Background: an exoskeleton's motor bends the knee through a rod with an eye at each end. Its length must follow the wearer's thigh. This piece is the upper half.

Requirements, from the upper eye's centre:
1. The eye has a male M6 thread that ends 36 mm away, and is locked by a 3 mm thin nut.
2. The lower half is a tube with an M8 thread 73 mm deep. Its mouth must be adjustable from 67 to 110 mm away, with a 4 mm locknut on it.
3. The eyes' centres are then 203 to 246 mm apart.
4. The load is 750 N, push and pull, at every setting.
5. It is handled, sweated on and adjusted with hand tools.
6. Four a year.

The stroke sets the length. The piece starts 26 mm from the eye's centre, so 10 mm of the eye's thread is engaged, and it is 96 mm long. At the longest setting 11 mm still sits in the tube. At the shortest, 55 mm goes in, short of the thread's end.

An M6 hole in an M8 rod would leave only a 1 mm wall. The upper end is therefore a head 11 mm across and 17 mm long, with a 2.5 mm wall round the blind thread.

A head left round would miss requirement 5: no spanner could hold it while the locknuts are tightened. Two opposite flats are therefore milled on it, 9 mm across and 8 mm long, starting 3 mm from its upper end; they leave a 1.5 mm wall round the M6 thread.

It is turned in one piece from stainless 303, which cuts cleanly and needs no plating on threads that are adjusted often. Pushing is the harder case. Taking the whole 246 mm as bare M8 core, buckling starts at π² × 193,000 × 86 / 246² = 2.7 kN, over three times the load.

The model, in FreeCAD:

```python
"""Push rod. Threaded M8 to follow the thigh's length, with 11 mm still engaged at the longest; the head, at z = 0, takes the upper eye,
and a 9 mm spanner on its flats."""

import math
import FreeCAD as App
import Part
from FreeCAD import Vector

PITCH = {3: 0.5, 4: 0.7, 5: 0.8, 6: 1.0, 8: 1.25}
ROD_D = 8
ROD_L = 96
ROD_HEAD = (11, 17)
HEAD_FLATS = (9, 8, 3)  # width across, length, distance from the upper end
EYE_THREAD_L = 12


def half_section(*points):
    """A turned piece's half section from (diameter, z) points."""
    corners = [Vector(d / 2, 0, z) for d, z in points]
    return Part.Face(Part.makePolygon(corners + corners[:1]))


def blind_thread(d, face, depth):
    """Half-section points of a blind thread, from its floor out to the face; depth is signed."""
    end, floor = face + depth, face + depth + math.copysign(3 * PITCH[d], depth)
    return [(0, floor), (d - PITCH[d], floor), (d - PITCH[d], end), (d, end), (d, face)]


head_d, head_l = ROD_HEAD
section = half_section(*blind_thread(6, 0, -EYE_THREAD_L), (head_d - 1, 0), (head_d, -0.5), (head_d, 1.5 - head_l), (ROD_D, -head_l), (ROD_D, 0.8 - ROD_L),
                       (ROD_D - 1.6, -ROD_L), (0, -ROD_L))
rod = section.revolve(Vector(0, 0, 0), Vector(0, 0, 1), 360)

across, flat_l, flat_down = HEAD_FLATS
for way in (-1, 1):
    corner = Vector(way * (across + head_d) / 2 - head_d / 2, -head_d / 2, -flat_down - flat_l)
    rod = rod.cut(Part.makeBox(head_d, head_d, flat_l, corner))

result = rod
Part.show(result)
```
